The rear half of a camera mast's cover is a white skin that carries no load of its own and closes against a front half; the robot works indoors, may be stored or shipped 20 °C warmer or colder than it was built, and sells 200 a year. From the mast's axis and the floor, an aluminium spine 80 mm wide has its back face 42.5 mm behind the axis and ends at 1,950 mm height, with M5 slot nuts 28 mm to each side at 540, 980, 1,460 and 1,850 mm, and the front half ends 4.75 mm behind the axis, 130 mm wide with a half-round top at 2,000 mm. A cable grommet 31 mm across stands out of the spine at 928 mm, the bracket of a stop button is screwed through the skin at 980 mm, and a collar hides everything below 438 mm.

At 1.58 m long and 200 a year, the shell is thermoformed from 2.5 mm white ABS. It is a shallow trough with 1.5 degrees of draft and 7 mm edges, and it lifts straight off its form.

Its flat back lies on the spine, with the outer face 45 mm behind the axis. The stop button's bracket therefore clamps solid plastic against metal and does not bend the skin. A 0.5 mm gap is shared with the front half at the seam. The lower end runs down to 420 mm, 18 mm inside the collar.

ABS grows more than aluminium. Over the 1,310 mm between the end screws, 20 °C makes a difference of about 1.8 mm. Only the lowest screw holes are round, and they locate the shell. The others are upright slots 9 mm long, which give an M5 screw 2 mm each way. A 33 mm hole clears the grommet.

The part in build123d (millimetres):

```python
"""Mast rear shell."""

import math
from build123d import *

WALL = 2.5  # formed covers
DRAFT = 1.5
SEAM = 0.5
HEIGHT, MAST_W, MAST_EDGE = 2000, 130, 7
MAST_D, MAST_SEAM, MAST_BOTTOM = 90, 5, 420
WINDOW_Z = (485, 885, 1405, 1898)
SCOOP_L, SCOOP_W, SCOOP_DEPTH, SCOOP_END, SCOOP_START = (125, 248, 223, 208), 86, 6, 1.5, 32
SHELL_SCREW_Z = (540, 980, 1460, 1850)
GROOVE_X = 28
STOP_LEAD_Z = 928
LEAN = math.tan(math.radians(DRAFT))
SIDES = (-1, 1)
UP = (0, 0, 1)
AHEAD = (0, -1, 0)
CLEAR = {3: 3.4, 4: 4.5, 5: 5.5, 6: 6.6, 8: 9}  # ISO 273 medium


def dish(floor, w, h, r, depth, slope=45, grow=0):
    """A formed dish that widens from its floor, grown all round by a wall."""
    edge = grow * math.tan(math.radians(45 - slope / 2))
    with BuildPart() as body:
        for z, g in ((-grow, edge), (depth, edge + (depth + grow) * math.tan(math.radians(slope)))):
            with BuildSketch(floor.offset(z)):
                RectangleRounded(w + 2 * g, h + 2 * g, r + g)
        loft(ruled=True)
    return body.part


def leaning(point, way, degrees):
    """An upright plane that faces the given way and leans back."""
    return Plane(point, Vector(UP).cross(Vector(way)), Vector(way) + Vector(UP) * math.tan(math.radians(degrees)))


def mast_form(side, wall=0, past=0):
    """Half of the mast, from the seam to the front (-1) or to the rear (1)."""
    start = MAST_SEAM + side * (SEAM / 2 - past)
    half = MAST_W / 2 - wall - side * (start - MAST_SEAM) * LEAN
    with BuildPart() as form:
        with BuildSketch(leaning((0, start, HEIGHT - MAST_W / 2), (0, side, 0), 0)):
            Circle(half)
            Rectangle(2 * half, HEIGHT - MAST_W / 2 - MAST_BOTTOM + 30, align=(Align.CENTER, Align.MAX))
        extrude(amount=MAST_D / 2 - wall - side * start, taper=DRAFT)
        face = form.faces().filter_by(Plane.XZ).sort_by(Axis.Y)[-1 if side > 0 else 0]
        fillet(face.edges().sort_by(Axis.Z)[1:], MAST_EDGE - wall)
        split(bisect_by=Plane.XY.offset(MAST_BOTTOM - past))
        for z, length in zip(WINDOW_Z, SCOOP_L) if side < 0 else ():
            run = length + SCOOP_START
            floor = leaning((0, -MAST_D / 2 + (SCOOP_DEPTH + SCOOP_END) / 2, z + SCOOP_START - run / 2), AHEAD, math.degrees(math.atan2(SCOOP_DEPTH - SCOOP_END, run)))
            add(dish(floor, SCOOP_W, run, SCOOP_W / 2 - 2, SCOOP_DEPTH + 2, 45, wall), mode=Mode.SUBTRACT)
    return form.part


def shell_slots():
    """The lowest holes locate the shell; long ones let it grow along the spine. The large one clears the grommet of the stop button's lead."""
    with BuildSketch(Plane.XZ.offset(-MAST_D / 2)) as slots:
        with Locations(*[(s * GROOVE_X, SHELL_SCREW_Z[0]) for s in SIDES]):
            Circle(CLEAR[5] / 2)
        with Locations(*[(s * GROOVE_X, z) for z in SHELL_SCREW_Z[1:] for s in SIDES]):
            SlotOverall(9, CLEAR[5], rotation=90)
        with Locations((0, STOP_LEAD_Z)):
            Circle(RUBBER_GROMMET_OD / 2 + 1)
    return slots.sketch


RUBBER_GROMMET_OD = 31  # flange diameter

with BuildPart() as shell:
    add(mast_form(1))
    add(mast_form(1, WALL, 2), mode=Mode.SUBTRACT)
    extrude(shell_slots(), 2 * WALL, both=True, mode=Mode.SUBTRACT)

result = shell.part
```
